- 800 a year, eight to a robot: the second, unfed radiator of a circularly polarised tag antenna. It is there to widen the band to 865 to 928 MHz.
- Datum: the antenna's centre.
- Below it, 12 mm down, lies the fed patch: 156 mm square, with two opposite corners cut off by 24.5 mm.
- It rests on a plastic cross with arms 58 mm long on the diagonals. Two pegs, 3 mm across, stand 50 mm from the centre, towards the corners that are not cut.
- An M4 stud through the centre, with a nut, holds it down.
- A plastic cover stands 16 mm in front.
- No load but its own weight and the robot's bumps. Dry air.

An unfed patch picks up the wave from the one below. Made somewhat smaller, it resonates at a different frequency, and the two together cover a wider band than one. This one is 139 mm square. The exact size is to be tested on the first antennas, and a laser-cut blank can be changed without a tool.

To keep the wave circular it needs the same two corners cut as the patch below, here by 17 mm. The pegs must therefore fix which way round it lies as well as where. Their 3.3 mm holes sit on the diagonal between the whole corners, so a patch laid on a quarter turn out doesn't go down.

Copper 0.6 mm thick conducts well and keeps flat across the cross without a backing board. A 4.5 mm hole in the centre takes the stud. There is no feed hole.

CAD program (build123d, mm):

```python
"""Upper patch."""

from build123d import *

FOIL = 0.61
CLEAR = {3: 3.4, 4: 4.5, 5: 5.5, 6: 6.6, 8: 9, 10: 10.5}
FEED_OFFSET = 48
FEED_PIN = 2
UPPER_PATCH = (139, 17)
SPACER_TURN = 45
PEG_AT = 50
PEG_D = 3


def patch(side, cut, fed):
    """A square with two opposite corners cut off, which makes the wave circular."""
    h = side / 2
    with BuildPart() as sheet:
        with BuildSketch():
            Polygon((h, h), (cut - h, h), (-h, h - cut), (-h, -h), (h - cut, -h), (h, cut - h), align=None)
            Circle(CLEAR[4] / 2, mode=Mode.SUBTRACT)
            with PolarLocations(PEG_AT, 2, SPACER_TURN):
                Circle(PEG_D / 2 + 0.15, mode=Mode.SUBTRACT)
            if fed:
                with Locations((-FEED_OFFSET, 0)):
                    Circle(FEED_PIN / 2 + 0.1, mode=Mode.SUBTRACT)
        extrude(amount=FOIL)
    return sheet.part


result = patch(*UPPER_PATCH, fed=False)
```
